The cover of a cooker's gas tap keeps the stem in place and decides how it may move. It is what stops a brushed control from releasing gas.

Heights are from the tap's seat face, toward the control.

- The tap has a 20 mm pilot, 2 mm high, with a 14 mm bore, and M3 threads 15.5 mm either side of the axis.
- The tap's plug, 13 mm in diameter, stands out of that bore up to 7.5 mm. The pin turns it, so it needs room inside the cover.
- The stem is 8 mm in diameter. A 3 mm pin sticks out of it on one side, to 9.3 mm from the axis.
- A spring pushes the stem outward with 7 to 12 N. At off the pin's axis must rest at 6.5 mm; pushed in by hand, it is at 3.5 mm.
- At off the stem must not turn. Pushed in, it turns anticlockwise by 160° and stops there. Once away from off it may be released and must still turn.
- The front panel is 16.4 mm away.
- 250,000 a year.

All the control lies in the shape of the inside, so the cover is die cast in zinc: the core forms the pin's path ready to use, with no machining on 250,000 pieces.

The path is a track that runs through 160°, with a deeper notch at off. The notch's ceiling is at 8 mm, where the sprung pin rests with its axis at 6.5 mm. The track's ceiling is at 5.5 mm. The pushed pin reaches up to 5 mm, so it passes with 0.5 mm to spare, and a released stem rides on the track and still turns. The notch narrows with its draft from 3.3 to 3.1 mm, a close fit for the 3 mm pin.

Everything inside opens toward the seat face and has draft. A shallow recess fits over the 20 mm pilot and centres the cover. Two 3 mm thick ears take the M3 screws. The neck guides the stem in an 8.2 mm hole and ends at 14 mm, clear of the panel.

CAD program (FreeCAD, mm):

```python
"""Tap cover."""

import math

import FreeCAD as App
import Part
from FreeCAD import Vector

PILOT_D = 20
PILOT_H = 2
EAR_X = 15.5
CHAMBER_D = 14
PUSH = 3
LOW = 160
STEM_D = 8
PIN_D = 3
PIN_Z = PILOT_H + PUSH + PIN_D / 2  # the push ends on the body's pilot, so that a hand can't wedge the plug
COVER_D, COVER_H, COVER_EAR = 24, 14, 3
SIDES = (-1, 1)
O, Z = Vector(0, 0, 0), Vector(0, 0, 1)


def level(body, z):
    """The edges that lie at height z."""
    return [e for e in body.Edges if abs(e.CenterOfMass.z - z) < 0.01]


def bar(half, length, height, taper):
    """A bar along +y whose two long sides lean in by the taper angle."""
    top = half - height * math.tan(math.radians(taper))
    profile = Part.makePolygon([
        Vector(-half, 0, 0),
        Vector(half, 0, 0),
        Vector(top, 0, height),
        Vector(-top, 0, height),
        Vector(-half, 0, 0),
    ])
    return Part.Face(profile).extrude(Vector(0, length, 0))


def ears():
    """The tapered slot shape that carries both ears."""
    r = 4.5
    top = r - COVER_EAR * math.tan(math.radians(2))
    middle = bar(r, 2 * EAR_X, COVER_EAR, 2).translated(Vector(0, -EAR_X, 0))
    end = Part.makeCone(r, top, COVER_EAR, Vector(0, EAR_X, 0), Z, 180)
    slot = middle.multiFuse([end, end.rotated(O, Z, 180)]).removeSplitter()
    return slot.rotated(O, Z, -90)


def cover_cores():
    """The pin's track from off to low, and the deeper notch that locks it at off."""
    notch, track, half = PIN_Z + PIN_D / 2, PIN_Z + PIN_D / 2 - PUSH + 0.5, PIN_D / 2 + 0.35

    def way(height):
        return bar(half, PILOT_D, height, 2.2)

    sweep = Part.makeCylinder(PILOT_D, track, O, Z, LOW).rotated(O, Z, 90)
    core = way(notch).multiFuse([
        way(track).rotated(O, Z, LOW),
        sweep,
        Part.makeCylinder(PILOT_D, PILOT_H + 0.3),
    ])
    core = core.common(Part.makeCone(PILOT_D / 2 + 0.15, PILOT_D / 2 - 0.15, notch))
    core = core.fuse(Part.makeCone(CHAMBER_D / 2 + 0.1, CHAMBER_D / 2 - 0.2, notch)).removeSplitter()
    core = core.makeFillet(0.3, level(core, notch))
    core = core.fuse(Part.makeCone(STEM_D / 2 + 0.8, STEM_D / 2 + 0.1, COVER_H)).removeSplitter()
    ear = Part.makeCone(1.9, 1.7, COVER_EAR)
    return [core, *(ear.translated(Vector(s * EAR_X, 0, 0)) for s in SIDES)]


cover = Part.makeCone(COVER_D / 2, COVER_D / 2 - 0.3, 10)
cover = cover.fuse(Part.makeCone(6.3, 6, COVER_H - 10, Vector(0, 0, 10))).removeSplitter()
cover = cover.makeFillet(1, level(cover, 10))
cover = cover.fuse(ears()).removeSplitter()
# the corners where the ears meet the round wall
corners = [e for e in level(cover, COVER_EAR) if isinstance(e.Curve, Part.Circle) and e.Curve.Radius > PILOT_D / 2]
cover = cover.makeFillet(0.5, corners)
for core in cover_cores():
    cover = cover.cut(core)

result = cover.removeSplitter()
Part.show(result)
```
